The wrist body swings in the fork of a robot's forearm, in a gap of 102 mm, and carries the last reducer. From the wrist centre, the bending axis's reducer presents its output 47 mm to one side: 76 mm across, twelve M4 threads on 57 mm, with a shaft end 35 mm wide that stands 1 mm proud and spins. Its fixed case, 90 mm across, ends 50 mm out. On the other side, 49 mm out, a bearing carrier enters with a 66 mm spigot and six M4 screws on 80 mm. Ahead, at 94 mm, the last reducer seats with a 74 mm pilot and twelve M3 on 84 mm, and reaches 32 mm back inside. Two mitre gears in grease meet at the centre. A 4 mm gauge pin sets the bending axis's zero: it comes through the fork's cheek on the carrier's side into the body, 67 mm ahead of the centre. From the same hole a bridge with two pins sets the tool flange for the last axis. The drive's peak is 137 N m, and every gram loads the axes behind it. 400 a year.

The body is a gear case with three bores on two crossing axes. I cast it in A356 round a core, treat it to T6 for strength and bore the seats. Aluminium keeps weight off the arm's far end.

A drum 112 mm across and 98 mm wide leaves 2 mm to each cheek of the fork, and 1 mm to the bending axis's reducer case, which stands out of its cheek. A 96 mm nose runs forward to the last reducer.

The output screws go in from inside. Their heads reach 64 mm across, so they pass through the 66 mm bore before the carrier closes it. At peak each takes 137 / (12 × 0.0285) = 400 N, which the clamped joint carries by friction.

Those screw holes open into the grease, so O-ring grooves run both inside and outside their circle. A recess 38 mm wide and 2 mm deep frees the spinning shaft end. Grease goes in through a port on top and out through one below.

The part in FreeCAD (millimetres):

```python
"""Wrist body."""

import math

import FreeCAD as App
import Part
from FreeCAD import Vector

FLANGE_X = 125  # wrist centre to the tool face
STOCK = 3  # machining allowance on castings
BLEND = 4  # the radius in a casting's inside corners
SQUEEZE = 0.2  # of an O-ring between two faces
LEAD_IN = 0.5  # chamfer on bores and spigots
SMALL_ZERO_PIN = 4
PITCH = {3: 0.5, 4: 0.7, 5: 0.8, 6: 1, 8: 1.25, 10: 1.5, 12: 1.75}
CLEARANCE = {3: 3.4, 4: 4.5, 5: 5.5, 6: 6.6, 8: 9, 10: 11, 12: 13.5}
COUNTERBORE = {3: 6.5, 4: 8, 5: 9.5, 6: 11, 8: 14, 10: 17.5, 12: 20}
DRILL_POINT = 140
WAYS = {
    "+X": Vector(1, 0, 0),
    "+Y": Vector(0, 1, 0),
    "-Y": Vector(0, -1, 0),
    "+Z": Vector(0, 0, 1),
    "-Z": Vector(0, 0, -1),
}


def on(way, point=(0, 0, 0)):
    """The placement at point whose z axis looks toward way, which is the name of an axis."""
    z = WAYS[way]
    x = Vector(0, 1, 0) if "X" in way else Vector(1, 0, 0)
    return App.Placement(Vector(*point), App.Rotation(x, z.cross(x), z, "ZXY"))


def section(profile):
    """Half a round piece, from corners (r, z) or (r, z, radius)."""
    points = [Vector(p[0], 0, p[1]) for p in profile]
    corners = []
    for k, p in enumerate(profile):
        corner = points[k]
        if len(p) == 2:
            corners.append([corner])
            continue
        u = (points[k - 1] - corner).normalize()
        v = (points[(k + 1) % len(points)] - corner).normalize()
        half = u.getAngle(v) / 2
        length = p[2] / math.tan(half)
        middle = corner + (u + v).normalize() * (p[2] / math.sin(half) - p[2])
        corners.append([corner + u * length, middle, corner + v * length])
    edges = []
    for a, b in zip(corners, corners[1:] + corners[:1]):
        if len(a) == 3:
            edges.append(Part.Arc(*a).toShape())
        edges.append(Part.LineSegment(a[-1], b[0]).toShape())
    return Part.Face(Part.Wire(edges))


def round_body(profile, way, point=(0, 0, 0)):
    body = section(profile).revolve(Vector(0, 0, 0), Vector(0, 0, 1), 360)
    return body.transformed(on(way, point).toMatrix())


def holes(way, at, d, depth, thread=0, pitch=0, head=()):
    """Holes in a face that looks toward way, tapped so deep; head is a counterbore over the face: diameter, height."""
    r = d / 2
    core = r - pitch / 2
    tip = -depth - core / math.tan(math.radians(DRILL_POINT / 2))
    wall = [(core, -thread), (r, -thread)] if thread else []
    top = [(r, 0), (head[0] / 2, 0), (head[0] / 2, head[1]), (0, head[1])] if head else [(r, 0), (0, 0)]
    return [round_body([(0, tip), (core, -depth), *wall, *top], way, p) for p in at]


def seat(way, at, d, depth, lead=LEAD_IN):
    """A round recess or bore in a face that looks toward way."""
    r = d / 2
    mouth = [(r, -lead), (r + lead, 0)] if lead else [(r, 0)]
    return [round_body([(0, -depth), (r, -depth), *mouth, (0, 0)], way, at)]


def flat(way, at, size, stock=12):
    """A milled face: all stock over it goes, within size."""
    box = Part.makeBox(size[0], size[1], stock, Vector(-size[0] / 2, -size[1] / 2, 0))
    return [box.transformed(on(way, at).toMatrix())]


def circle(way, centre, pcd, count, start=0):
    """The points of a bolt circle."""
    angles = [math.radians(start + 360 * k / count) for k in range(count)]
    plane = on(way, centre)
    return [plane.multVec(Vector(pcd / 2 * math.cos(a), pcd / 2 * math.sin(a), 0)) for a in angles]


def tapped(way, at, d, thread, pitch=0, head=()):
    pitch = pitch or PITCH[d]
    return holes(way, at, d, thread + math.ceil(3 * pitch), thread, pitch, head)


def clear(way, at, d, depth, sunk=0):
    """Clearance holes for screws of size d, whose heads bear at the points, sunk so deep."""
    return holes(way, at, CLEARANCE[d], depth + 1, head=(COUNTERBORE[d], sunk) if sunk else ())


def reamed(way, at, d, depth):
    return holes(way, [at], d, depth)


def face_groove(way, at, ring):
    """The groove of an O-ring in a face that looks toward way."""
    d, width, depth = ring[0] + ring[1], 1.4 * ring[1], (1 - SQUEEZE) * ring[1]
    inner, outer = (d - width) / 2, (d + width) / 2
    return [round_body([(inner, -depth), (outer, -depth), (outer, 0), (inner, 0)], way, at)]


# reducers with their own output bearing: the flange runs from z = 0 to thick, the output looks toward +z
J5_REDUCER = {"thick": 9, "out": 21, "out_d": 76, "out_pcd": 57, "out_count": 12, "out_screw": 4, "bore": 35}
J6_REDUCER = {"pcd": 84, "count": 12, "screw": 3, "pilot": 74, "depth": 25.5, "out": 19}
WAVE_SHAFT_PROUD = 1
RELIEF_PLAY, RELIEF_DEPTH = 3, WAVE_SHAFT_PROUD + 1  # the recess in which that shaft's end spins free
WRIST_RINGS = {"inner": (45, 2), "outer": (66, 2)}
PLUG_D = 10
PLUG_PITCH = 1


def case_circle(unit, way, centre):
    return circle(way, centre, unit["pcd"], unit["count"])


def output_circle(unit, way, centre):
    count = unit["out_count"]
    return circle(way, centre, unit["out_pcd"], count, 180 / count if count % 2 == 0 else 0)


def grease_ports(way, at, wall):
    return tapped(way, at, PLUG_D, wall + 2, PLUG_PITCH, head=(17.5, 3))


FORK_GAP = 51
FORK_WALL = 8
J5_ZERO_R = 67
WRIST_R, WRIST_HALF, WRIST_NOSE_R, WRIST_BORE, CARRIER_PCD = 56, 49, 48, 66, 80
J5_OUTPUT_Y = -FORK_GAP - FORK_WALL + J5_REDUCER["out"] - J5_REDUCER["thick"]
TOOL_FLANGE_T = 12
J6_SEAT = FLANGE_X - TOOL_FLANGE_T - J6_REDUCER["out"]
WRIST = {
    "output side": flat("-Y", (0, -WRIST_HALF, 0), (120, 120)),
    "output seat": seat("-Y", (0, -WRIST_HALF, 0), J5_REDUCER["out_d"], WRIST_HALF + J5_OUTPUT_Y),
    "shaft relief": seat("-Y", (0, J5_OUTPUT_Y, 0), J5_REDUCER["bore"] + RELIEF_PLAY, RELIEF_DEPTH, 0),
    **{f"{name} ring": face_groove("-Y", (0, J5_OUTPUT_Y, 0), ring) for name, ring in WRIST_RINGS.items()},
    "carrier side": flat("+Y", (0, WRIST_HALF, 0), (120, 120)),
    "carrier seat": seat("+Y", (0, WRIST_HALF, 0), WRIST_BORE, 14),
    "carrier screws": tapped("+Y", circle("+Y", (0, WRIST_HALF, 0), CARRIER_PCD, 6, 30), 4, 11),
    "output screws": clear("+Y", output_circle(J5_REDUCER, "+Y", (0, J5_OUTPUT_Y + 11, 0)), J5_REDUCER["out_screw"], 16, 4),
    "nose": flat("+X", (J6_SEAT, 0, 0), (110, 110)),
    "unit pilot": seat("+X", (J6_SEAT, 0, 0), J6_REDUCER["pilot"], J6_REDUCER["depth"] + 1),
    "unit screws": tapped("+X", case_circle(J6_REDUCER, "+X", (J6_SEAT, 0, 0)), J6_REDUCER["screw"], 9),
    # 7 deep in the nose, from 1 over it
    "zero hole": reamed("+Y", (J5_ZERO_R, WRIST_NOSE_R + 1, 0), SMALL_ZERO_PIN, 7 + 1),  # for J5; a bridge with two pins sets the flange's hole in line with it for J6
    **{name: grease_ports(way, [(0, 0, WAYS[way].z * (WRIST_R - 1.5))], 9) for name, way in (("grease inlet", "+Z"), ("grease outlet", "-Z"))},
}


def blend(skin, shape, radius=BLEND):
    """Adds a shape to the skin, with a fillet where they meet."""
    joined = skin.fuse(shape).removeSplitter()
    seam = []
    for e in joined.Edges:
        middle = Part.Vertex(e.valueAt((e.FirstParameter + e.LastParameter) / 2))
        if all(middle.distToShape(s.Shells[0])[0] < 0.01 for s in (skin, shape)):
            seam.append(e)
    return joined.makeFillet(radius, seam)


def casting(skin, room, features):
    """A casting with its flats, seats and holes."""
    part = skin.cut(room)
    for cutters in features:
        part = part.cut(cutters)
    return part.removeSplitter()


def wrist_skin():
    end = WRIST_HALF + STOCK
    barrel = round_body([(0, -end - 4), (WRIST_R - 6, -end - 4), (WRIST_R, 8 - end, 6), (WRIST_R, end - 8, 6), (WRIST_R - 6, end + 4), (0, end + 4)], "+Y")
    nose = round_body([(0, 10), (WRIST_NOSE_R - 5, 10), (WRIST_NOSE_R - 5, 56, 20), (WRIST_NOSE_R, 66, 8), (WRIST_NOSE_R, J6_SEAT + 8), (0, J6_SEAT + 8)], "+X")
    return blend(barrel, nose)


def wrist_room():
    room = round_body([(0, J5_OUTPUT_Y + 13), (46, J5_OUTPUT_Y + 13, 6), (46, WRIST_HALF - 19, 6), (30, WRIST_HALF - 12), (30, 80), (0, 80)], "+Y")
    mouth = round_body([(0, 20), (33, 20), (33, 125), (0, 125)], "+X")
    return room.fuse(mouth).removeSplitter()


result = casting(wrist_skin(), wrist_room(), WRIST.values())
Part.show(result)
```
